Building monitoring is wired to our incubator at a screw terminal on its side. Design the piece that carries this terminal, and beside it an opening for an optional connector.

Measure x from the cabinet's middle toward that side, height from the floor, and distance out from the back panel. A cover's side wall has its inner face at x = 325. Its window spans 533 to 681 in height and reaches 58 mm out. M4 nuts in the back panel are at x = 309, 540 and 674 high.

The terminal's centre is 28 mm out and 565 high. Its two 2 mm pins, 10 mm apart in height, pass inward, and its two M3 screws are 30 mm apart in height. The connector needs 18 x 40 mm, upright, centred 31 mm out and 641 high. Until it is fitted, a plate on four M3 screws in a 34 mm square covers its place.

All M3 screws go in from outside, with no hand behind. Mains parts lie inside, so the window must be closed. 2,000 a year, indoors.

Terminal and connector need a wall facing sideways, fixed to a panel that faces back. One fold in 1.5 mm galvanised sheet does it. The piece is punched, folded and tumbled, and stays unpainted.

The wall sits 0.5 mm inside the cover. At 162 mm tall and 61 mm out, it laps the window by 7 mm above and below and by 3 mm at its free edge. A 24 mm foot, turned inward, takes the two M4 screws.

Nobody can hold a nut behind the wall, so six M3 blind clinch nuts are pressed into 4.2 mm holes: four for the cover plate and two for the terminal. The nearest nuts are 14 mm out, well clear of the foot.

The terminal's opening is 10 x 18 mm, which leaves 3 mm beyond each pin. The connector's opening is 20 x 44 mm, and its plate's screws stand 7 mm to either side of it.

CAD program (FreeCAD, mm):

```python
"""Alarm panel. Against the brief, x is negative toward the panel's side, and y is negative out from the back panel; z is the height from the floor."""

import FreeCAD as App
import Part
from FreeCAD import Vector
import math

BLIND_NUT = {3: (4.2, 6.3, 9.6, 5.3), 4: (5.4, 7.9, 11.2, 7.1), 5: (6.4, 8.7, 11.2, 7.1)}  # by thread: hole, body, length, depth of thread
COVER_X = (-325, 202)
ALARM_Z = (533, 681)
WINDOW_Y = -58
PANEL_T = 1.5
BLANK_AT = (-31, 641)
BLANK_SCREWS = (34, 34)
TERMINAL_AT = (-28, 565)
TERMINAL_PITCH = 10
ALARM_FACE = COVER_X[0] + 0.5
PANEL_SCREWS = ([(186, 213), (186, 428)], [(-309, 540), (-309, 674)])


def folded(span, t, corner, end_x, end_y):
    """Folded sheet; the inside radius is one thickness."""
    x, y = corner
    z = span[0]
    cx, cy = x + 2 * t, y - 2 * t
    s = math.sqrt(0.5)
    outer = Part.Arc(Vector(cx, y, z), Vector(cx - 2 * t * s, cy + 2 * t * s, z), Vector(x, cy, z))
    inner = Part.Arc(Vector(x + t, cy, z), Vector(cx - t * s, cy + t * s, z), Vector(cx, y - t, z))
    section = Part.Wire([
        Part.makeLine(Vector(end_x, y, z), Vector(cx, y, z)),
        outer.toShape(),
        Part.makeLine(Vector(x, cy, z), Vector(x, end_y, z)),
        Part.makeLine(Vector(x, end_y, z), Vector(x + t, end_y, z)),
        Part.makeLine(Vector(x + t, end_y, z), Vector(x + t, cy, z)),
        inner.toShape(),
        Part.makeLine(Vector(cx, y - t, z), Vector(end_x, y - t, z)),
        Part.makeLine(Vector(end_x, y - t, z), Vector(end_x, y, z)),
    ])
    return Part.Face(section).extrude(Vector(0, 0, span[1] - span[0]))


def window(span, at, width, height):
    corner = Vector(span[0] - 1, at[0] - width / 2, at[1] - height / 2)
    return Part.makeBox(span[1] - span[0] + 2, width, height, corner)


def drill(axis, span, d, places):
    length = span[1] - span[0] + 2
    if axis == "x":
        return [Part.makeCylinder(d / 2, length, Vector(span[0] - 1, y, z), Vector(1, 0, 0)) for y, z in places]
    return [Part.makeCylinder(d / 2, length, Vector(x, span[0] - 1, z), Vector(0, 1, 0)) for x, z in places]


def corners(at, size):
    return [(at[0] + i * size[0] / 2, at[1] + j * size[1] / 2) for i in (-1, 1) for j in (-1, 1)]


TERMINAL_SCREWS = [(TERMINAL_AT[0], TERMINAL_AT[1] + s * 1.5 * TERMINAL_PITCH) for s in (-1, 1)]
ALARM_SCREWS = corners(BLANK_AT, BLANK_SCREWS) + TERMINAL_SCREWS

web = (ALARM_FACE, ALARM_FACE + PANEL_T)
panel = folded((ALARM_Z[0] - 7, ALARM_Z[1] + 7), PANEL_T, (ALARM_FACE, 0), ALARM_FACE + 24, WINDOW_Y - 3)
cuts = drill("y", (-PANEL_T, 0), 4.5, PANEL_SCREWS[1])
cuts.append(window(web, BLANK_AT, 20, 44))
cuts.append(window(web, TERMINAL_AT, 10, 18))
cuts += drill("x", web, BLIND_NUT[3][0], ALARM_SCREWS)

result = panel.cut(cuts)
Part.show(result)
```
